- Outer skin of a robot's cabinet: one covers half the height of one side and turns the rear corner. Four a robot, 800 a year.
- Datum: robot centre, mid-height of the panel; x outward, y rearward.
- Outside flush with neighbours at x = 230 and y = 240; their rear corner radius is 22 mm.
- Room in height: 352.5 mm.
- Rear post: face at y = 237, M4 threads at x = 198, z = ±142.75. A flat rear panel begins at x = 190.
- Two 8 mm thick ABS ribs are bonded inside and hook into the front post. An ABS strip that joins the two halves of the side is bonded inside too, 12 mm wide along one level edge.
- In front, a door edge sweeps a 13.8 mm radius about an upright axis at (218, −197). Keep 2 mm clear of it; the gap seen from outside should stay small.
- Leaned on and bumped by chairs; 10 to 35 °C.

The panel curves in one direction only, so it needs no forming tool: 3 mm ABS sheet is cut and bent hot round the rear corner, to 22 mm outside. ABS also bonds to the hook ribs. The 3 mm fill the step between post and outer face.

The front edge is at y = −185. A square inner corner there would be 15.0 mm from the door's axis, only 1.2 mm outside the sweep. A 2.2 mm bevel on the inside moves it to 16.4 mm, which leaves 2.6 mm without widening the visible gap. Hot bending is not exact enough for that, so the sheet is cut 2 mm long and the edge routed to length from the bent corner.

The short leg ends at x = 191, 1 mm from the rear panel, with two 4.5 mm holes. Height is 351.5 mm. The panel is alike above and below its middle, so turned over it fits the other side.

The part in CadQuery (millimetres):

```python
"""Side panel."""

import cadquery as cq

WIDTH = 460
DEPTH = 480
REAR_R = 22
SIDE, END = WIDTH / 2, DEPTH / 2
WALL = 3
CLEAR = {3: 3.4, 4: 4.5, 5: 5.5, 6: 6.6, 8: 9}
FLOOR_Z = 226
FLOOR_T = 4
ROOF_Z = 957
FLOOR_TOP = FLOOR_Z + FLOOR_T
POST_H = ROOF_Z - FLOOR_TOP
MID = FLOOR_TOP + POST_H / 2
PANEL_FRONT = -185
PANEL_END = 191
PANEL_H = 351.5
PANEL_BEVEL = 2.2  # inside the front edge, which the opening leaf clears by more than 2 mm
PANEL_SCREW_Z = (MID - 330, MID - 44.5, MID + 44.5, MID + 330)
PANEL_SCREW_X = 198


def side_panel_blank():
    screw_z = (PANEL_SCREW_Z[1] - PANEL_SCREW_Z[0]) / 2
    holes = (
        cq.Workplane("XZ", origin=(0, END, 0))
        .pushPoints([(PANEL_SCREW_X, -screw_z), (PANEL_SCREW_X, screw_z)])
        .circle(CLEAR[4] / 2)
        .extrude(WALL)
    )
    return (
        cq.Workplane("XY")
        .moveTo(SIDE, PANEL_FRONT)
        .lineTo(SIDE, END - REAR_R)
        .tangentArcPoint((SIDE - REAR_R, END), relative=False)
        .lineTo(PANEL_END, END)
        .lineTo(PANEL_END, END - WALL)
        .lineTo(SIDE - REAR_R, END - WALL)
        .tangentArcPoint((SIDE - WALL, END - REAR_R), relative=False)
        .lineTo(SIDE - WALL, PANEL_FRONT)
        .close()
        .extrude(PANEL_H / 2, both=True)
        .cut(holes)
    )


def make_side_panel():
    """Alike above and below its middle, so that it serves on the left when turned over."""
    return side_panel_blank().faces("<Y").edges("<X").chamfer(PANEL_BEVEL)


result = make_side_panel()
```
